A quadcopter's battery is strapped beneath a flat carrier, which two moulded yokes hang from a pair of rails.

Datum: centre of the upper face, y fore and aft.
- Yokes stand on the upper face at y = ±34. Each has pilot holes for 2.5 mm thread-forming screws at x = ±15, driven from below. The heads are countersunk, 5 across.
- The battery lies against the underside, so nothing may stick out there.
- The strap is 20 wide and 1.2 thick. It passes over the carrier and round the pack, and should be able to shift by 20 fore and aft.
- Pack 0.5 kg, landing at 3 g: 15 N.
- It must not conduct if a pack's cover is worn through.

20,000 are needed each year.

A flat, insulating part with a few openings is best cut from sheet. I use 2 mm phenolic laminate, routed in one set-up with the underside up, so the countersinks are cut in the same clamping.

The tray is 39 x 100, which leaves 16 mm beyond each row of screws. Two slots, 3 wide and 44 long, lie 11.5 either side of the middle. The strap threads through them and can move a little over 20 mm.

With the whole 15 N in the middle of the 68 mm between the yokes, the bending moment is 250 N mm. The weakest section is the 35 mm waist less two slots, 29 mm of sheet, and sees 13 MPa. The countersinks go 1.15 mm deep and leave 0.85 mm under each head. Corners are rounded to 5 mm.

The part in CadQuery (millimetres):

```python
"""Battery tray. z = 0 is the face that the yokes stand on."""

import math

import cadquery as cq

M25_CLEAR = 2.7
SLOT_W = 3
TRAY_W, TRAY_L, TRAY_T, TRAY_R, TRAY_WAIST, TRAY_WAIST_L = 39, 100, 2, 5, 35, 54
STRAP_SLOT_X, STRAP_SLOT_L = 11.5, 44
YOKE_Y = 34
YOKE_SCREW_X = 15
CSK_D = 5  # head of the tray screws
SIDES = (1, -1)
TRAY_SCREWS = [(sx * YOKE_SCREW_X, sy * YOKE_Y) for sy in SIDES for sx in SIDES]


def tray_outline():
    step = (TRAY_W - TRAY_WAIST) / 2
    waist_end = TRAY_WAIST_L / 2 - step / math.tan(math.radians(30))
    right = [
        (TRAY_W / 2, -TRAY_L / 2),
        (TRAY_W / 2, -TRAY_WAIST_L / 2),
        (TRAY_WAIST / 2, -waist_end),
        (TRAY_WAIST / 2, waist_end),
        (TRAY_W / 2, TRAY_WAIST_L / 2),
        (TRAY_W / 2, TRAY_L / 2),
    ]
    left = [(-x, -y) for x, y in right]
    return cq.Workplane("XY").polyline(right + left).close()


tray = (
    tray_outline()
    .extrude(-TRAY_T)
    .edges("|Z")
    .filter(lambda e: abs(e.Center().y) < TRAY_WAIST_L / 2 + 0.1)
    .fillet(4)
    .edges("|Z")
    .edges(">Y or <Y")
    .fillet(TRAY_R)
)
tray = (
    tray.faces(">Z")
    .workplane(origin=(0, 0, 0))
    .pushPoints([(sx * STRAP_SLOT_X, 0) for sx in SIDES])
    .slot2D(STRAP_SLOT_L, SLOT_W, 90)
    .cutThruAll()
)
tray = (
    tray.faces("<Z")
    .workplane(origin=(0, 0, 0))
    .pushPoints(TRAY_SCREWS)
    .cskHole(M25_CLEAR, CSK_D, 90)
)

result = tray
```
